For the drives that turn and tilt a camera head we buy hardened worms and need a shaft for them. Take the middle of the worm's thread as zero and the pulley end as plus.

The worm has an 8.02 bore from -14 to 26.5, and its hub, 12 across, has a 3 mm cross hole at 20.5. Bearings 608, 8 × 22 × 7, sit in the block at -31 to -24 and 26.5 to 33.5. Behind the first is a wall 3 mm thick with an 18 mm hole. A screwed plate from 34 to 37, with the same hole, holds the second in through a shim ring, which is chosen to take up the end play. A belt pulley with an 8 mm bore occupies 38.5 to 52.5, and its M3 set screw presses at 41.3.

At the peak the worm pushes 640 N along the shaft, either way, and takes 1 N m from the pulley. The head must not rattle. Greased for life inside a closed housing. Build 200 a year.

Thrust comes in both directions, so the worm needs something to lean on at both ends. A collar of 11.5 mm from -24 to -14 stands between the first bearing and the worm. At the other end the worm's hub butts on the second bearing. The 640 N thus pass straight from worm to bearing, and the cross pin carries only torque: 1 N m across 8 mm is 125 N on each side, or 18 MPa in a 3 mm pin.

The shaft is turned from 42CrMo4 and blackened. From -14 to 33.5 it is one ground land, 8 µm over 8 mm. The worm just slides on it and the bearing is a light press, so both run true to each other. The pin's hole is 0.02 mm undersize, so the pin stays.

Beyond the bearing it drops to 7.98 mm for the pulley, with a flat 0.5 mm deep from 38 to the end. The set screw bears on that flat and can't slip or burr the seat.

CAD program (OpenSCAD, mm):

```openscad
// Worm shaft.

$fn = 96;

eps = 0.01;

K5 = 0.008;  // a ground bearing seat is so much over the ring's bore
WORM_L = 28;
WORM_HUB = [12, 26.5];
WORM_PIN_Z = 20.5;
// diameter, z and, where the corner is broken, its chamfer
WORM_SHAFT = [
    [0, -31],
    [8 + K5, -31, 0.5],
    [8 + K5, -24],
    [11.5, -24, 0.3],
    [11.5, -WORM_L / 2, 0.3],
    [8 + K5, -WORM_L / 2],
    [8 + K5, 33.5],
    [7.98, 34.5],
    [7.98, 52, 0.5],
    [0, 52]
];
PULLEY_FLAT = 0.5;
PULLEY_FLAT_Z = [38, 53];
B608 = [8, 22, 7];
TIGHT = 0.02;

function corner(p) = [p[0] / 2, p[1]];
function toward(a, b, distance) = a + (b - a) / norm(b - a) * distance;

// A turned profile as [radius, z], with its chamfers drawn out.
function broken(profile) =
    let (n = len(profile))
    [
        for (k = [0 : n - 1])
            let (
                given = profile[k],
                here = corner(given),
                before = corner(profile[(k + n - 1) % n]),
                after = corner(profile[(k + 1) % n])
            )
            for (p = len(given) > 2
                    ? [toward(here, before, given[2]), toward(here, after, given[2])]
                    : [here])
                p
    ];

module turned(profile) {
    rotate_extrude()
        polygon(broken(profile));
}

// What is taken off a shaft along Z, on its -x side.
module shaft_flat(d, z) {
    translate([-d, -d, z[0]])
        cube([PULLEY_FLAT + d / 2, 2 * d, z[1] - z[0]]);
}

module worm_pin_hole(d) {
    translate([-WORM_HUB[0] / 2, 0, WORM_PIN_Z])
        rotate([0, 90, 0])
            cylinder(d = d, h = WORM_HUB[0]);
}

module worm_shaft() {
    difference() {
        turned(WORM_SHAFT);
        shaft_flat(B608[0], PULLEY_FLAT_Z);
        worm_pin_hole(3 - TIGHT);
    }
}

worm_shaft();
```
